One coil for one tooth of a three-phase, eight-pole motor; each motor has twelve teeth, 30° apart. A phase has two parallel branches of two coils in series and carries 10 A rms. Each tooth carries 0.152 mWb peak, and the phases together must make 0.69 N m.

Distances are from the motor axis and the tooth's mid-plane. The insulated tooth is 4.38 mm wide, its iron 33 mm long with a 1.6 mm high rounded saddle at each end. Wire may lie between 14.19 and 23.11 mm from the axis and must clear the next tooth's coil. Both ends finish on 1 mm pins, 24.45 mm out and 3.34 mm either side of the mid-plane, at the rear. There the wire has the space from 2.8 to 5.6 mm behind the iron, below a circuit board. Its start comes in to the tooth along the mid-plane, through a slot 1.4 mm wide whose floor is level with the saddle, 1.6 mm behind the iron. The winding may reach 130 °C.

Torque fixes the turns. With n turns a coil, a phase links 2n x 0.152 mWb, and 1.5 x 4 x that x 14.14 A gives 0.696 N m at n = 27. Twenty-six would give 0.67, which is short.

The wire is 0.75 mm enamelled copper, 0.79 over the enamel, wound on its tooth at 0.81 pitch. The 8.92 mm window holds eleven places, which means ten turns and the step across. So the layers are 10, 10 and 7. The third starts at the yoke, where the slot is widest, and leaves 0.3 mm to the neighbouring coil; an eighth turn there would touch it.

The wire steps sideways on the front saddle and climbs a layer on the rear one, which keeps both long sides straight. Each end wraps twice round its pin, about 2.4 mm of height in the 2.8 available, ready for soldering. At 5 A a coil the copper carries 11 A/mm², so the motor depends on good cooling.

CAD program (CadQuery, mm):

```python
"""Stator coil."""

import math
import cadquery as cq

SHEETS = 66
SHEET_T = 0.5
STACK = SHEETS * SHEET_T
TOOTH_W = 4
YOKE_X = 23.3
LINER_T, LINER_LAP = 0.19, 1  # it stands out of the stack at both ends, and laps the insulators
SADDLE_R = 0.6
SADDLE_H = LINER_LAP + SADDLE_R
PIN_BLOCK_H = 2.8
WIRE_D, WIRE_OVER_ENAMEL, WIRE_PITCH, WIRE_BEND = 0.75, 0.79, 0.81, 1  # IEC 60317, grade 1
LAYERS = (10, 10, 7)  # turns in each layer, for 0.64 N m at the shaft from 10 A when hot; 0.19 ohm from line to line
LAYER_Y = [TOOTH_W / 2 + LINER_T + WIRE_PITCH * (k + 0.5) for k in range(len(LAYERS))]
PIN_D = 1
PIN_X = 24.45
WRAPS, WRAP_R = 2, (PIN_D + WIRE_D) / 2  # turns of each wire end round its pin
PIN_Y, WRAP_H = LAYER_Y[-1] - WRAP_R, PIN_BLOCK_H + (WRAPS + 0.5) * WIRE_PITCH
COIL_START = (PIN_X + WRAP_R, PIN_Y, -WRAP_H), (0, -1, 0), (-1, 0, 0)  # the wire's tip, its heading, and the side of its first bend


def polar(radius, angle, z=0):
    return (radius * math.cos(math.radians(angle)), radius * math.sin(math.radians(angle)), z)


def coil_moves():
    """The wire's bends from its wrap on the start pin to that on the end pin, as (turn about the wire, angle, radius, advance along the bend's axis, straight behind it).
    It moves on one place at the front saddle and climbs a layer at the rear one."""
    x, first = YOKE_X - LINER_T - WIRE_PITCH / 2, SADDLE_H + WIRE_PITCH / 2
    flat, side, drop, wrap = 2 * (LAYER_Y[0] - WIRE_BEND), STACK + 2 * (first - WIRE_BEND), SADDLE_H - PIN_BLOCK_H, WRAPS * WIRE_PITCH
    moves = [(0, 360 * WRAPS, WRAP_R, -wrap, PIN_Y - WIRE_BEND), (0, 90, WIRE_BEND, drop / 4, PIN_X + WRAP_R - x - 2 * WIRE_BEND), (0, 90, WIRE_BEND, 3 * drop / 4, flat / 2 - WIRE_BEND)]
    for layer, count in enumerate(LAYERS):
        radius, step = WIRE_BEND + WIRE_PITCH * layer, WIRE_PITCH if layer % 2 else -WIRE_PITCH
        front = [(0, 90, radius, step / 2, flat), (0, 90, radius, step / 2, side)]
        moves += [(0, 90, radius, 0, flat - WIRE_PITCH), (0, 90, radius, 0, side)] if layer else [(-90, 90, radius, 0, side)]
        moves += [*front, *[(0, 90, radius, 0, flat), (0, 90, radius, 0, side), *front] * (count - 1)]
        x += count * step
    return [*moves[:-1], (*moves[-1][:-1], side + WRAP_H - first), (90, 90, WIRE_BEND, 0, PIN_X - x - WIRE_BEND), (-90, 360 * WRAPS, WRAP_R, wrap, 0)]


def coil_path():
    """The wire's way, a quarter of a turn at a time, the stack standing on z = 0."""
    here, ahead, inward = [cq.Vector(v) for v in COIL_START]
    edges = []
    for turn, angle, radius, advance, straight in coil_moves():
        c, s, _ = polar(1, turn)
        inward = inward * c + ahead.cross(inward) * s
        for _ in range(angle // 90):
            points = [here + ahead * x + inward * (radius + y) + ahead.cross(inward) * z for x, y, z in [polar(radius, a - 90, advance * a / angle) for a in (0, 30, 60, 90)]]
            edges.append(cq.Edge.makeSpline(points, tangents=[ahead, inward]) if advance else cq.Edge.makeTangentArc(here, ahead, points[-1]))
            here, ahead, inward = points[-1], inward, -ahead
        if straight:
            edges.append(cq.Edge.makeLine(here, here + ahead * straight))
            here = here + ahead * straight
    return cq.Wire.assembleEdges(edges)


result = (
    cq.Workplane("XZ", origin=COIL_START[0])
    .circle(WIRE_OVER_ENAMEL / 2)
    .sweep(coil_path(), transition="transformed")
)
```
